A driven wheel bears up to 15 t and passes up to 10.1 kN m from a hub to a tubular steel rim, and this part joins the two. Measured from the wheel's axis and the rim's middle plane, the rim is 280 mm wide with a bore of 376, and the hub's bolting face is 310 mm across and lies 11.5 mm inboard, with a pilot of 229.92 and eight M20 threads on a circle of 275. The wheel must run true after it is joined to the rim, it turns at up to 13 rpm indoors, and 48 are needed a year.

A flat disc in the rim's middle plane takes the wheel load straight down, without a lever that would bend it. It is laser cut from 25 mm S355 and welded to the rim with a fillet on each side. Its outside is drawn at 375.9 mm, 0.1 mm under the rim's bore, but a laser doesn't hold a tenth in plate this thick, and the bore of seamless tube differs by millimetres from batch to batch. So each batch is measured, and its discs are cut 1 mm under the narrowest bore. The fillets bridge that gap, and it doesn't put the wheel out of true, as the pilot bore is milled after welding, true to the rim.

Welding may pull the disc out of true, so hub face and pilot bore are milled afterwards. The face is cut 1 mm deep over 330 mm, wider than the hub's 310, and leaves 24 mm of plate. The 230 mm bore centres on the pilot with 0.08 mm of play.

Eight 22 mm holes take the bolts. With 150 kN in each and a friction of 0.15, the joint holds 8 x 150 x 0.15 x 0.1375 = 25 kN m, so the torque passes by friction and not by the bolts' shanks.

CAD program (FreeCAD, mm):

```python
"""Wheel disc. z = 0 is its inboard face before milling, 12.5 mm inboard of the rim's middle plane, and z runs outboard."""

from math import cos, radians, sin

import FreeCAD as App
import Part
from FreeCAD import Vector

RIM_D = 440
RIM_T = 32
DISC_T = 25
HUB_PILOT = 230
WHEEL_PCD = 275
WHEEL_BOLTS = 8
DISC_LAND_D = 330
FACING = 1
CLEAR = {3: 3.2, 4: 4.5, 5: 5.5, 6: 6.6, 8: 9, 10: 11, 12: 13.5, 16: 17.5, 20: 22}


def polar(radius, angles):
    return [(radius * cos(radians(a)), radius * sin(radians(a))) for a in angles]


def bolt_circle(d, count, first=0):
    return polar(d / 2, [first + 360 * k / count for k in range(count)])


def boss(d, z0, z1, at):
    """Cylinders from z0 to z1."""
    return [Part.makeCylinder(d / 2, z1 - z0, Vector(x, y, z0)) for x, y in at]


def profile(points):
    """The half section of a round piece, from (diameter, z)."""
    corners = [Vector(d / 2, 0, z) for d, z in points]
    return Part.Face(Part.makePolygon(corners + corners[:1]))


RIM_BORE = RIM_D - 2 * RIM_T
WHEEL_HOLES = bolt_circle(WHEEL_PCD, WHEEL_BOLTS)
DISC_D = RIM_BORE - 0.1  # cut to suit each batch of tube

part = profile([(HUB_PILOT + 2, FACING), (DISC_LAND_D, FACING), (DISC_LAND_D, 0), (DISC_D, 0), (DISC_D, DISC_T), (HUB_PILOT, DISC_T), (HUB_PILOT, FACING + 1)]).revolve(Vector(0, 0, 0), Vector(0, 0, 1), 360)
part = part.cut(boss(CLEAR[20], 0, DISC_T, WHEEL_HOLES))

result = part
Part.show(result)
```
